The user spins this outer cover with the fingers to set a drill chuck quickly. It also hides the moving jaw tails at up to 3,000 rpm. Sizes are in mm, with z rearward from the gear ring's shoulder, where the cover starts.

- It must turn with the gear ring, whose skirt is 41.035 across from z = 1.2 to 6.3 and tapers to 40.6 at z = 7.3. The 40.6 part ends at z = 9.8.
- At the rear it runs on a 21.85 boss that ends at z = 34.8.
- Fully open jaw tails reach 20.15 from the axis and z = 27.
- Outside diameter: up to 48.
- The key's torque does not pass through it; it carries finger torque only.
- Oily hands, chips and cutting oil.
- It must come off on a workshop press.
- 30,000 a year.

A thin cup covers the tails and reaches in to the boss in one piece. DC01 sheet, 1 mm thick, is deep-drawn to 42.8 mm outside and 31.3 mm long, with a 4 mm outer corner that suits drawing. Turning the same shape from bar would cut most of the bar away.

The inside is 40.8 mm, which clears the jaw tails by 0.25 mm. The front 7.3 mm is bored to 41.00 mm, so the skirt is 0.035 mm tight. The hoop stress is about 0.035 / 41 × 206 GPa = 176 MPa, low enough for the drawn wall to stay elastic. A short lead-in starts the press.

The rear hole is 22 mm, with 0.15 mm of play on the boss; seat and hole are bored in one holding so that they run true. Two diamond-knurled bands, 5 mm wide and 0.22 mm deep, give grip to oily fingers. The seat ends short of the first band. Blackening gives some protection against rust.

CAD program (FreeCAD, mm):

```python
"""Sleeve. Here z counts rearward from the face of the chuck's nose; the gear ring's shoulder, the brief's z = 0, is at 27.7."""

from math import cos, radians, sqrt
import FreeCAD as App
import Part
from FreeCAD import Vector

SLEEVE_D, SLEEVE_CORNER = 42.8, 4
SLEEVE_FRONT, SLEEVE_BACK = 27.7, 59
KNURL_BANDS, KNURL_WIDTH = (38, 50.8), 5
KNURL_TEETH, KNURL_ANGLE, KNURL_DEPTH, KNURL_VEE = 90, 30, 0.22, 0.5  # diamond knurl of 90 degree grooves
SLEEVE_WALL, SLEEVE_HOLE = 1, 22
SLEEVE_SEAT_D, SLEEVE_SEAT_END = 41, 35  # ends short of the knurl
SLEEVE_LEAD_IN = 0.6, 0.15  # long and deep

# half section, revolved about Z
outer_r = SLEEVE_D / 2
inner_r = outer_r - SLEEVE_WALL
hole_r = SLEEVE_HOLE / 2
seat_r = SLEEVE_SEAT_D / 2
corner_x, corner_z = outer_r - SLEEVE_CORNER, SLEEVE_BACK - SLEEVE_CORNER
inner_corner = SLEEVE_CORNER - SLEEVE_WALL


def corner_arc(radius, start, end):
    middle = Vector(corner_x + radius / sqrt(2), 0, corner_z + radius / sqrt(2))
    return Part.Arc(start, middle, end).toShape()


outer_start = Vector(outer_r, 0, corner_z)
outer_end = Vector(corner_x, 0, SLEEVE_BACK)
inner_start = Vector(corner_x, 0, SLEEVE_BACK - SLEEVE_WALL)
inner_end = Vector(inner_r, 0, corner_z)
lead_in = Vector(seat_r + SLEEVE_LEAD_IN[1], 0, SLEEVE_FRONT)

edges = Part.makePolygon([lead_in, Vector(outer_r, 0, SLEEVE_FRONT), outer_start]).Edges
edges.append(corner_arc(SLEEVE_CORNER, outer_start, outer_end))
edges += Part.makePolygon([
    outer_end,
    Vector(hole_r, 0, SLEEVE_BACK),
    Vector(hole_r, 0, SLEEVE_BACK - SLEEVE_WALL),
    inner_start,
]).Edges
edges.append(corner_arc(inner_corner, inner_start, inner_end))
edges += Part.makePolygon([
    inner_end,
    Vector(inner_r, 0, SLEEVE_SEAT_END),
    Vector(seat_r, 0, SLEEVE_SEAT_END),
    Vector(seat_r, 0, SLEEVE_FRONT + SLEEVE_LEAD_IN[0]),
    lead_in,
]).Edges
sleeve = Part.Face(Part.Wire(edges)).revolve(Vector(0, 0, 0), Vector(0, 0, 1), 360)

knurl_r = outer_r - KNURL_DEPTH + KNURL_VEE / sqrt(2)
knurl_length = KNURL_WIDTH / cos(radians(KNURL_ANGLE))
groove = Part.makeBox(KNURL_VEE, KNURL_VEE, knurl_length,
                      Vector(-KNURL_VEE / 2, -KNURL_VEE / 2, -knurl_length / 2))
for hand in (1, -1):
    tilt = App.Rotation(Vector(1, 0, 0), hand * KNURL_ANGLE) * App.Rotation(Vector(0, 0, 1), 45)
    grooves = []
    for i in range(KNURL_TEETH):
        turn = App.Placement(Vector(0, 0, 0), App.Rotation(Vector(0, 0, 1), hand + i * 360 / KNURL_TEETH))
        for z in KNURL_BANDS:
            place = turn * App.Placement(Vector(knurl_r, 0, z), tilt)
            grooves.append(groove.transformed(place.toMatrix()))
    sleeve = sleeve.cut(grooves)

result = sleeve.removeSplitter()
Part.show(result)
```
